- Job: pull rod of a spring balancer that helps a robot's shoulder carry its arm.
- Load: tension, 13 kN with the arm upright and 27 kN at full reach, changing with every cycle.
- Datum: the flat end of the rod's eye. The eye has an M24 thread, 37 mm deep.
- The spring plate's near face lies 515 mm from the datum. The plate is 22 mm thick with a 24.5 mm hole, and the springs push it away from the eye. An M24 nut, 21.5 mm high, stands behind it.
- Between them the rod slides 220 mm through a dry bush, 40 mm bore and 50 mm long.
- Dust and coolant reach the part outside the bush.
- 400 a year.

The bush sets a 40 mm sliding diameter, and both neighbours take M24, so the rod is a bar with a shoulder at each end. I turn it from ground 42CrMo4 and hard-chrome it, because the surface works in a dry bush and is then exposed to dust and coolant.

The 40 mm part is 515 mm long. One shoulder stops against the eye, the other against the spring plate, so both positions are set by turning and nothing needs adjusting. The stud for the eye is 32 mm long, and the one through the plate 45 mm, which just passes the nut.

The weakest section is the relief groove at the eye's shoulder, 19.2 mm across. There 27 kN over 290 mm² gives 93 MPa, low enough for a load that comes back every cycle.

The model, in CadQuery:

```python
"""Balancer rod, along z. The datum, the flat end of the eye, is at z = -75; z = 0 is the middle of the eye, and the spring plate lies toward -z."""

import cadquery as cq

PITCH = {24: 3}  # ISO 261 coarse
LEAD_IN = 0.5

PISTON_AT = -612
PISTON_THICK = 22
EYE_SHANK = 75


def ring(bore, outside, start, end):
    return (
        cq.Workplane("XY", origin=(0, 0, start))
        .circle(outside / 2)
        .circle(bore / 2)
        .extrude(end - start)
    )


def stepped(start, steps):
    """The line of a turned outside, with a chamfer on every edge that stands out."""
    radii, line, z = [0, *[d / 2 for d, _ in steps], 0], [], start
    for before, r, after, (_, end) in zip(radii, radii[1:], radii[2:], steps):
        line += [(r - LEAD_IN, z), (r, z + LEAD_IN)] if r > before else [(r, z)]
        line += [(r, end - LEAD_IN), (r - LEAD_IN, end)] if r > after else [(r, end)]
        z = end
    return line


start, end = PISTON_AT - 23, -EYE_SHANK + 32
ROD = [(24, PISTON_AT + PISTON_THICK), (40, -EYE_SHANK), (24, end)]

rod = (
    cq.Workplane("XZ")
    .polyline([(0, start), *stepped(start, ROD), (0, end)])
    .close()
    .revolve(360, (0, 0), (0, 1))
)

# The groove at the thread's shoulder, two pitches wide
relief = ring(24 - 1.6 * PITCH[24], 24 + 1, -EYE_SHANK, -EYE_SHANK + 2 * PITCH[24])

result = rod.cut(relief)
```
